On a flying robot, a plastic bracket with 5 mm thick ears hangs under a 7.0 mm plate of foam with thin metal skins. At each ear this part passes through 5.0 mm holes in both, round a steel M3 screw with a washer and lock nut, and must keep the bracket in place against 220 N sideways when a landing goes wrong. The screw may pull with 500 N, which neither foam nor ear should have to carry alone, yet the ear must still be held tight. Six a year will do.

This is a dowel and a spacer in one. Its 4.8 mm barrel with a 3.2 mm bore has 10 mm² of section, so the screw's 500 N gives 50 MPa and the side load 22 MPa of mean shear. Nylon would creep under that steady squeeze; 6061-T6 won't.

The barrel is 11.9 mm long, against 12.0 mm for plate and ear together. The washer therefore nips the ear first, and after 0.1 mm of squeeze it meets the sleeve, which takes the rest. Running through both skins, the barrel leads the side load into the metal and not just the foam.

A 7 x 0.5 mm flange seats on the upper skin, and a 0.3 mm chamfer helps the end into the ear. It is turned from bar, then anodised.

The part in CadQuery (millimetres):

```python
"""Guard sleeve. Aluminium: it dowels an ear of the plastic bracket, and leads its loads into both skins."""

import cadquery as cq

SKIN = 0.3
CORE = 6.4  # rigid PMI foam of 200 kg/m3
PLATE = CORE + 2 * SKIN
SLEEVE_D = 4.8
SLEEVE_BORE = 3.2
FLANGE_D, FLANGE = 7, 0.5
LEAD_IN = 0.3
EAR_THICK = 5
EAR_SQUEEZE = 0.1
length = PLATE + EAR_THICK - EAR_SQUEEZE
lead_in = LEAD_IN

result = (
    cq.Workplane("XY")
    .circle(SLEEVE_D / 2)
    .extrude(-length)
    .faces("<Z")
    .edges()
    .chamfer(lead_in)
    .faces(">Z")
    .workplane()
    .circle(FLANGE_D / 2)
    .extrude(FLANGE)
    .faces(">Z")
    .workplane()
    .hole(SLEEVE_BORE)
)
```
